Please design the large wheel of a belt stage that turns a robot's tool. The belt is a 3GT, 3 mm pitch and 9 mm wide. It comes from an 18-tooth pulley with flanges, and we need 3.33:1.

The wheel goes on a steel shaft with a 10.03 mm seat and rests on a 12 mm collar. Call the collar's face z = 0. The belt's middle runs at z 5.8. The next pulley's flange starts at z 12, and a fixed housing lies 1.5 below the collar's face. A 3 x 3 x 10 mm key stands 1.2 mm out of the shaft, centred at z 5.8.

Peak torque is 3.2 N m, reversing all day, so nothing may work loose. The shaft turns at up to 1,300 rpm in a dry, covered arm. Quantity: 600 a year.

3.33 times 18 is 60 teeth, 57.3 mm across at the pitch line. Toothed pulley bar in 6061 comes with the grooves in it, so the wheel only needs cutting off, turning, a reamed bore and a broached keyway.

It is 11.6 mm high. That puts its middle on the belt's and leaves 0.4 mm to the next pulley. It has no flanges, since those on the small pulley keep the belt in line. Both rims are chamfered 0.9 mm high, so the belt can be pushed on; 9.8 mm of full tooth remains for a 9 mm belt.

The 10 mm bore is pressed on the 10.03 mm seat, which takes out play as the torque reverses. The key backs it up: 3.2 N m at 5 mm radius is 640 N, over 7 x 1.2 mm of flat side, or 76 MPa. The keyway is 1.4 mm deep and clears the key's top by 0.2 mm.

The part in CadQuery (millimetres):

```python
"""Idler pulley."""

import math
import cadquery as cq


def polar(r, angle, about=(0, 0)):
    return (about[0] + r * math.cos(math.radians(angle)), about[1] + r * math.sin(math.radians(angle)))


BELT_PITCH = 3
BELT_TOOTH = 1.14
PITCH_LINE = 0.38
TOOTH_R, TOOTH_FLANK, TOOTH_PLAY, LAND_R = 0.85, 10, 0.01, 0.25  # the round tooth, and the groove that takes it
MODULE = BELT_PITCH / math.pi
WHEEL_TEETH = 60


def tip_r(teeth):
    return teeth * MODULE / 2 - PITCH_LINE


FIRST_BELT_Z = 239.3
BEARING_W = 7
LOWER_BEARING_Z = 225
IDLER_FOOT_Z = LOWER_BEARING_Z + BEARING_W
WHEEL_BORE = 10
KEY_W, KEY_IN_HUB = 3, 1.4
BORE_CHAMFER = 0.3

WHEEL_Z = IDLER_FOOT_Z + 1.5
WHEEL_H = 2 * (FIRST_BELT_Z - WHEEL_Z)


def toothed(teeth, h):
    """A length of 3GT pulley bar: round grooves between rounded lands."""
    r, step, groove_r = tip_r(teeth), 360 / teeth, TOOTH_R + TOOTH_PLAY
    centre = (r + TOOTH_R - BELT_TOOTH, 0)
    flank = math.radians(TOOTH_FLANK)

    # The land's rounding touches the flank and the tip circle
    across = groove_r + LAND_R
    along = math.sqrt((r - LAND_R) ** 2 - (across - centre[0] * math.sin(flank)) ** 2) - centre[0] * math.cos(flank)
    round_centre = polar(along, TOOTH_FLANK, polar(across, 90 + TOOTH_FLANK, centre))
    mouth = math.degrees(math.atan2(round_centre[1], round_centre[0]))

    # One side of the groove, from its round bottom to the land
    side = [
        polar(groove_r, 90 + TOOTH_FLANK, centre),
        polar(LAND_R, TOOTH_FLANK - 90, round_centre),
        polar(LAND_R, (TOOTH_FLANK - 90 + mouth) / 2, round_centre),
        polar(r, mouth),
    ]
    bottom = (centre[0] - groove_r, 0)

    section = cq.Workplane("XY").moveTo(*polar(r, -mouth))
    for k in range(teeth):

        def place(x, y):
            return polar(math.hypot(x, y), math.degrees(math.atan2(y, x)) + k * step)

        left = [place(x, y) for x, y in side]
        right = [place(x, -y) for x, y in side]
        section = (
            section.threePointArc(right[2], right[1])
            .lineTo(*right[0])
            .threePointArc(place(*bottom), left[0])
            .lineTo(*left[1])
            .threePointArc(left[2], left[3])
            .threePointArc(polar(r, (k + 0.5) * step), polar(r, (k + 1) * step - mouth))
        )
    return section.close().extrude(h)


def rim(teeth, h, below=(1.4, 1), above=(1.4, 1)):
    """A large pulley's outer contour. Its lead-ins begin so far under the tips, and are so long."""
    r = round(tip_r(teeth), 2)
    return [(r - below[0], 0), (r + 0.2, below[1]), (r + 0.2, h - above[1]), (r - above[0], h)]


bore_contour = [
    (WHEEL_BORE / 2 + BORE_CHAMFER, WHEEL_H),
    (WHEEL_BORE / 2, WHEEL_H - BORE_CHAMFER),
    (WHEEL_BORE / 2, BORE_CHAMFER),
    (WHEEL_BORE / 2 + BORE_CHAMFER, 0),
]

blank = (
    cq.Workplane("XZ")
    .polyline(rim(WHEEL_TEETH, WHEEL_H) + bore_contour)
    .close()
    .revolve(360, (0, 0, 0), (0, 1, 0))
    .intersect(toothed(WHEEL_TEETH, WHEEL_H))
)

keyway = cq.Workplane("XY").box(WHEEL_BORE / 2 + KEY_IN_HUB, KEY_W, WHEEL_H, centered=(False, True, False))

result = blank.cut(keyway)
```
